Outer cover of a mains-powered water chiller, which is carried by it. Positions (right, rear) are in mm from the centre of the base; heights are from the table.
- It fits over the base's rim, 263.4 x 425.4, from 64 to 78 high. Barbs lie at ±130 along both sides, 70 high; 4.2 mm screws at ±95, 72 high.
- The four screws carry up to 22 kg.
- Two G1 water necks stand at (±35.5, 163). Each has a 44 mm collar, 365.4 high, under a gasket squeezed to 1.6. A nut clamps from above.
- Two 120 mm fans, centred 120 and 240 high, each blow 160 m³/h to the rear. No finger may enter.
- The mains inlet, 31 high and 51.5 long, is centred 86.5 ahead and 151 high. Its face is 125.5 left.
- The control panel's surround, 175 x 86, faces forward and up, tilted 50° from horizontal, about (0, -180), 334.5 high. It is glued in from inside and has a grip recess; in lifting, its flange bears on the cover's roof from below.
- A badge, 44 x 16, sits on top.
- An air filter slides out at the front. Its grip stands in the cover's front edge, from 64 to 79.6 high, 105.2 wide at the bottom and 85.2 at the top.
- It must lift off upward without disturbing wires. 4,000 a year.

The cover has to come off without wires, so it carries nothing electrical. Inlet and panel stay behind. It has one opening for the inlet and one for the panel's surround, which is glued in and comes off with it. The inlet's face lies inside the side wall, so the wall passes it on the way up.

At 4,000 a year a mould pays for this shape. Flame-retardant ABS suits a housing round mains parts. The wall is 3 mm and the sides lean 1.8°, which also frees the moulding from its tool. The gate mark lies under the badge.

The necks come up in a well, so drips at their joints stay on a sealed floor. Collar, gasket and wall put that floor at 365.4 + 1.6 + 3 = 370 mm.

The rear grille has 120 slots of 22 x 6.5 mm, too narrow for a finger. Together they give 0.017 m², so the air of both fans leaves at 2 x 0.044 / 0.017 = 5.2 m/s.

In lifting, each screw carries 22 x 9.81 / 4 = 54 N if they share evenly. Under its shallow head seat 2.65 mm of wall remains, so the bearing stress is 54 / (4.2 x 2.65) = 5 MPa.

The part in build123d (millimetres):

```python
"""Cover."""

import math
from functools import cache
from build123d import *

SIDES = (-1, 1)
UP = (Align.CENTER, Align.CENTER, Align.MIN)
WALL, DRAFT = 3, 1
ROOT_R = WALL / 2
CLEAR = 4.5
WIDTH, DEPTH, SKIRT_Z, TOP_Z, LEAN = 270, 432, 64, 399, 1.8
BOW_R, CORNER_R, SHOULDER_R, BROW_R, BROW_BOW_R = 900, 38, 23, 8, 1500
CROWN_R, TAIL_R, CROWN_Y = 2500, 450, 80
BROW = Plane(Location((0, -208.4, 300), (68, 0, 0)))  # the sloping upper front
PANEL_TILT = 50
PANEL = Plane(Location((0, -180, 334.5), (PANEL_TILT, 0, 0)))  # the floor of the grip recess
BADGE, BADGE_SEAT, SPRUE_D = (44, 16, 6), Plane(Location((0, 0, TOP_Z - 2), (2, 0, 0))), 4.5
WELL_L, WELL_W, WELL_Z, WELL_R = 154, 58, 370, 1
NOTCH_LOW, NOTCH_HIGH, NOTCH_Z = 53, 43, 80
SLOT, SLOT_PITCH, SLOT_COUNT, GRILLE_Z = (22, 6.5), (25, 9), (5, 24), 192
SNAP_YS, SNAP_Z, SNAP_L = (-130, 130), 70, 16
COVER_SCREWS = [Plane((s * (WIDTH / 2 - 0.6), y, SKIRT_Z + 8), z_dir=(s, 0, 0)) for s in SIDES for y in (-95, 95)]
SEAM = (87.4, 46.6, 45.4, -21, -39.5, 10)
INLET = Plane((-122.5, -86.5, 151), (0, 0, 1), (-1, 0, 0))
PORT_X = 35.5
PORT_Y = 163
G1 = 33.25


def upright(y):
    """The plane across the product at y: sketches are in x and z, and extrude toward the front."""
    return Plane.XZ.offset(-y)


def turned(*profile):
    with BuildPart() as body:
        with BuildSketch(Plane.XZ):
            Polygon(*profile, align=None)
        revolve(axis=Axis.Z)
    return body.part


def post(d, height, draft=DRAFT):
    return turned((0, 0), (d / 2, 0), (d / 2 - abs(height) * math.tan(math.radians(draft)), height), (0, height))


def plan(inset):
    """The outline of cover and base, bowed at both ends."""
    with BuildSketch() as outline:
        Rectangle(WIDTH - 2 * inset, DEPTH + 10)
        for s in SIDES:
            with Locations((0, s * (DEPTH / 2 - BOW_R))):
                Circle(BOW_R - inset, mode=Mode.INTERSECT)
        fillet(outline.vertices(), CORNER_R - inset)
    return outline.sketch


def shield(sizes, grow=0):
    """The arched outline of the control panel and of what frames it."""
    half, top, top_side, low_side, low, radius = (v + grow * s for v, s in zip(sizes, (1, 1, 1, -1, -1, 1)))
    with BuildSketch() as outline:
        with BuildLine():
            ThreePointArc((half, top_side), (0, top), (-half, top_side))
            Line((-half, top_side), (-half, low_side))
            ThreePointArc((-half, low_side), (0, low), (half, low_side))
            Line((half, low_side), (half, top_side))
        make_face()
        fillet(outline.vertices(), radius)
    return outline.sketch


def notch(gap):
    """The step in the cover's front edge, which the filter's grip fills."""
    with BuildSketch() as outline:
        half = [(70, SKIRT_Z - 5), (70, SKIRT_Z - gap), (NOTCH_LOW - gap, SKIRT_Z - gap), (NOTCH_HIGH - gap, NOTCH_Z - gap)]
        Polygon(*half, *[(-x, z) for x, z in half[::-1]], align=None)
        fillet(outline.vertices().filter_by_position(Axis.X, -60, 60), 7)
    return outline.sketch


@cache
def hood(inset):
    with BuildPart() as body:
        with BuildSketch(Plane.XY.offset(SKIRT_Z)):
            add(plan(inset))
        extrude(amount=TOP_Z - SKIRT_Z + 10, taper=LEAN)
        with BuildSketch(Plane((0, CROWN_Y, TOP_Z - CROWN_R), (0, 1, 0), (1, 0, 0.1))):  # the top rises to its crown and falls behind it
            with BuildLine():
                front = CenterArc((0, 0), CROWN_R - inset, 90, 8)
                tail = CenterArc((0, CROWN_R - TAIL_R), TAIL_R - inset, 70, 20)
                Polyline(front @ 1, front @ 1 - Vector(0, TOP_Z), tail @ 0 - Vector(0, TOP_Z), tail @ 0)
            make_face()
        revolve(axis=Axis((0, 0, TOP_Z - CROWN_R), (0, 1, 0)), revolution_arc=12, mode=Mode.INTERSECT)
        fillet([e for e in body.edges() if TOP_Z - 40 < e.center().Z < TOP_Z - inset - 1], SHOULDER_R - inset)
        with Locations(BROW.offset(-BROW_BOW_R)):
            Cylinder(BROW_BOW_R - inset, 900, rotation=(90, 0, 0), mode=Mode.INTERSECT)
        fillet(body.faces().sort_by_distance(PANEL.origin)[0].edges(), BROW_R - inset)
    return body.part


@cache
def hood_with_well(inset):
    with BuildPart() as body:
        add(hood(inset))
        with BuildSketch(Plane((0, PORT_Y, WELL_Z - inset))):
            SlotOverall(WELL_L + 2 * inset, WELL_W + 2 * inset)
        extrude(amount=40, taper=-3, mode=Mode.SUBTRACT)
        fillet([e for e in body.edges(Select.NEW) if e.bounding_box().min.Z > WELL_Z + 5], ROOT_R if inset else 4)
        fillet(body.faces().sort_by_distance((0, PORT_Y, WELL_Z))[0].edges(), WELL_R + inset)
    return body.part


def panel_opening(grow=0):
    with BuildPart() as opening:
        for n in (-20, 60):
            with BuildSketch(PANEL.offset(n)):
                add(shield(SEAM, grow - n * math.tan(math.radians(1.5))))
        loft(ruled=True)
    return opening.part


with BuildPart() as cover:
    add(hood_with_well(0))
    with BuildSketch(Plane((0, PORT_Y - WELL_W / 2 - 3.5, TOP_Z - 5))):  # finger lip at the well
        RectangleRounded(72, 4, 1.9)
    extrude(amount=3.4, taper=5)
    add(hood_with_well(WALL), mode=Mode.SUBTRACT)
    add(panel_opening(), mode=Mode.SUBTRACT)
    with BuildSketch(BADGE_SEAT):
        RectangleRounded(BADGE[0] + 0.6, BADGE[1] + 0.6, BADGE[2] + 0.3)
    extrude(amount=2, mode=Mode.SUBTRACT)
    with Locations(BADGE_SEAT.origin):  # where the sprue is drilled off
        add(turned((0, 1), (SPRUE_D / 2, 1), (SPRUE_D / 2, 0), (0, -0.3 * SPRUE_D)), mode=Mode.SUBTRACT)
    with Locations(*[(s * PORT_X, PORT_Y, WELL_Z) for s in SIDES]):
        Cylinder(G1 / 2 + 0.5, 10, mode=Mode.SUBTRACT)
    with BuildSketch(upright(10 - DEPTH / 2)):
        add(notch(0))
    extrude(amount=15, mode=Mode.SUBTRACT)
    with BuildSketch(upright(DEPTH / 2)):  # air grille
        with Locations((0, GRILLE_Z)), GridLocations(*SLOT_PITCH, *SLOT_COUNT):
            Rectangle(*SLOT)
    extrude(amount=20, mode=Mode.SUBTRACT)
    with BuildSketch(INLET):  # window for inlet and switch
        RectangleRounded(33, 54, 3)
    extrude(amount=15, mode=Mode.SUBTRACT)
    with Locations(*[(0, y, SNAP_Z - 0.2) for y in SNAP_YS]):  # catches
        Box(WIDTH + 2, SNAP_L + 1, 5, align=UP, mode=Mode.SUBTRACT)
    with Locations(*COVER_SCREWS):
        add([post(9.5, 1, 0), post(CLEAR, -4, 0)], mode=Mode.SUBTRACT)

result = cover.part
```
